Main brush drive, inner half of the gear case. It holds a motor beside a cleaning robot's brush roller and keeps the gears between them in mesh. Datum: roller axis at the motor's mounting face; x rearward, y up, z outward, angles from x toward y.

- The gear axes lie in line at 155°: idler at 17.4 mm, second gear at 30 mm, motor at 41.5 mm. Both gears turn on fixed 2 mm pins.
- The motor is Ø27.7 × 38 and points inward. It has a Ø10 boss and two M2.5 holes 16 mm apart, square to the line of gears.
- The output gear turns in a 12 × 18 × 4 mm ball bearing from z −0.2 to 3.8.
- The brush housing takes screws at (14.5, 2.5) and (−2, 15), in two bosses that end at z 0.
- A lid closes the case at z 7.9, with one more screw at (−30, 29.5).

The output runs at 1,130 rpm with 0.05 N m, 0.17 when jammed, amid dust and hair. Build rate: 100,000 a year.

Three meshes depend on this part for their centre distances, so it is moulded in glass-filled nylon, which stays stiff beside a warm motor. In a jam the output gear, 8.4 mm in pitch radius, sees 0.17 / 0.0084 = 20 N at its teeth.

The case is a tray with 1.6 mm walls, drawn tightly round the gears and screws. A 10.1 mm hole centres the motor by its boss and so sets the first mesh. The screw holes, 2.8 mm for M2.5, leave it free to do so. The pins stand in blind 2.03 mm seats, and low bosses around them carry the gears clear of the floor.

The bearing is 4 mm wide and the floor only 1.6, so a collar stands up on both sides of the floor. Its bore is 17.94 mm, a light press, and a lip with a 16.2 mm hole stops the outer ring. Two screws pass right through lid and case into the brush housing; the third holds the lid alone, so the gearbox can be closed on the bench.

The part in CadQuery (millimetres):

```python
"""Drive case. The roller's gear case: its origin is on the roller's axis, z outward from the motor's face."""

import math
import cadquery as cq

DRAFT = 0.55
PINION = 12
PIN_SEAT = 2.03
PIN_FLOOR = 1
CASE_WALL = 1.6
STAGES = [(0.5, 34), (0.5, 34), (0.6, 34), (0.7, 32)]  # module and teeth of wheels that 12-tooth pinions drive; this case uses only the second, which the motor drives
CENTRES = [m * (PINION + z) / 2 for m, z in STAGES]
LAYERS = [(2.2, 4.2), (4.5, 6.7), (7, 9.8), (10.1, 14.1)]  # heights above the motor's face; this case uses only the first number, the underside of the second gear
LARGE_FACE = (2.3, 10, 16, 2.5)  # shaft, boss, and spacing and thread of the holes: of the 385
DRIVE_SEAM = 7.9
DRIVE_ANGLE = 155
DRIVE_MODULE = 0.6
IDLER_TEETH = 30
SOCKET_TEETH = 28
IDLER_HUB_Z = 2.6
DRIVE_BEARING, DRIVE_BEARING_Z = (12, 18, 4), -0.2  # a sealed 6701
DRIVE_SCREWS, DRIVE_LID_SCREW = [(14.5, 2.5), (-2, 15)], (-30, 29.5)
SMALL_PILOT = 1.7
SMALL_CLEAR = 2.5
O = (0, 0)


def polar(r, angle, at=O):
    return at[0] + r * math.cos(math.radians(angle)), at[1] + r * math.sin(math.radians(angle))


def hull(*circles):
    """Circles (centre, radius), given anticlockwise, and the tangents between them."""
    normals = []
    for (a, ra), (b, rb) in zip(circles, circles[1:] + circles[:1]):
        normals.append(math.degrees(math.atan2(b[1] - a[1], b[0] - a[0]) - math.acos((ra - rb) / math.dist(a, b))))
    first, radius = circles[0]
    outline = cq.Workplane("XY").moveTo(*polar(radius, normals[0], first))
    for (at, r), start, end in zip(circles[1:] + circles[:1], normals, normals[1:] + normals[:1]):
        middle = start + (end - start) % 360 / 2
        outline = outline.lineTo(*polar(r, start, at)).threePointArc(polar(r, middle, at), polar(r, end, at))
    return outline.close()


def post(d, places, z0, z1):
    """Round posts from z0 to z1, narrowing by the draft as they go."""
    return cq.Workplane("XY", origin=(0, 0, z0)).pushPoints(places).circle(d / 2).extrude(z1 - z0, taper=DRAFT)


def bore(d, at, mouth, end, lead=0.3):
    """The tool for a hole with a lead-in at the mouth."""
    inside = mouth + math.copysign(lead, end - mouth)
    return (
        cq.Workplane("XZ")
        .polyline([(0, mouth), (d / 2 + lead, mouth), (d / 2, inside), (d / 2, end), (0, end)])
        .close()
        .revolve(360, (0, 0, 0), (0, 1, 0))
        .translate((*at, 0))
    )


def train(start, distances, headings):
    """Axes of a gear train, from the output back to the motor."""
    axes = [start]
    for distance, heading in zip(distances, headings):
        axes.append(polar(distance, heading, axes[-1]))
    return axes


DRIVE_AXES = train(O, [DRIVE_MODULE * (SOCKET_TEETH + IDLER_TEETH) / 2, DRIVE_MODULE * (IDLER_TEETH + PINION) / 2, CENTRES[1]], [DRIVE_ANGLE] * 3)


def drive_plan(grow):
    low, high = DRIVE_SCREWS
    return hull((O, 11.1 + grow), (low, 3.4 + grow), (high, 3.4 + grow), (DRIVE_LID_SCREW, 3.4 + grow), (DRIVE_AXES[-1], 14 + grow))


(_, outer, width), seat = DRIVE_BEARING, DRIVE_BEARING_Z

# One half of a gear case, open at the seam
case = (
    drive_plan(0)
    .extrude(-DRIVE_SEAM, taper=DRAFT)
    .cut(drive_plan(-CASE_WALL).extrude(CASE_WALL - DRIVE_SEAM, taper=DRAFT))
    .translate((0, 0, DRIVE_SEAM))
)

case = case.union(post(5.2, [*DRIVE_SCREWS, DRIVE_LID_SCREW], 1, DRIVE_SEAM))
for at in DRIVE_SCREWS:
    case = case.cut(bore(SMALL_CLEAR, at, DRIVE_SEAM, 0))
case = case.cut(bore(SMALL_PILOT, DRIVE_LID_SCREW, DRIVE_SEAM, 1.5))

# The motor's boss sets the first mesh; the screws only hold it.
# The motor's two tapped holes lie square to its first mesh.
_, boss, spacing, thread = LARGE_FACE
motor_screws = [polar(spacing / 2, DRIVE_ANGLE + side * 90, DRIVE_AXES[-1]) for side in (1, -1)]
case = case.cut(bore(boss + 0.1, DRIVE_AXES[-1], 0, CASE_WALL))
case = case.cut(cq.Workplane("XY").pushPoints(motor_screws).circle((thread + 0.3) / 2).extrude(CASE_WALL))

for at, top in ((DRIVE_AXES[1], IDLER_HUB_Z), (DRIVE_AXES[2], LAYERS[0][0])):
    case = case.union(post(4.2, [at], 1, top - 0.15))
    case = case.cut(bore(PIN_SEAT, at, top - 0.15, PIN_FLOOR))

for z in (seat + width + 0.3, seat - 1.2):
    case = case.union(post(outer + 3.2, [O], 1, z))
case = case.cut(bore(outer - 0.06, O, seat + width + 0.3, seat))
case = case.cut(cq.Workplane("XY", origin=(0, 0, seat)).circle((outer - 1.8) / 2).extrude(-2))

result = case
```
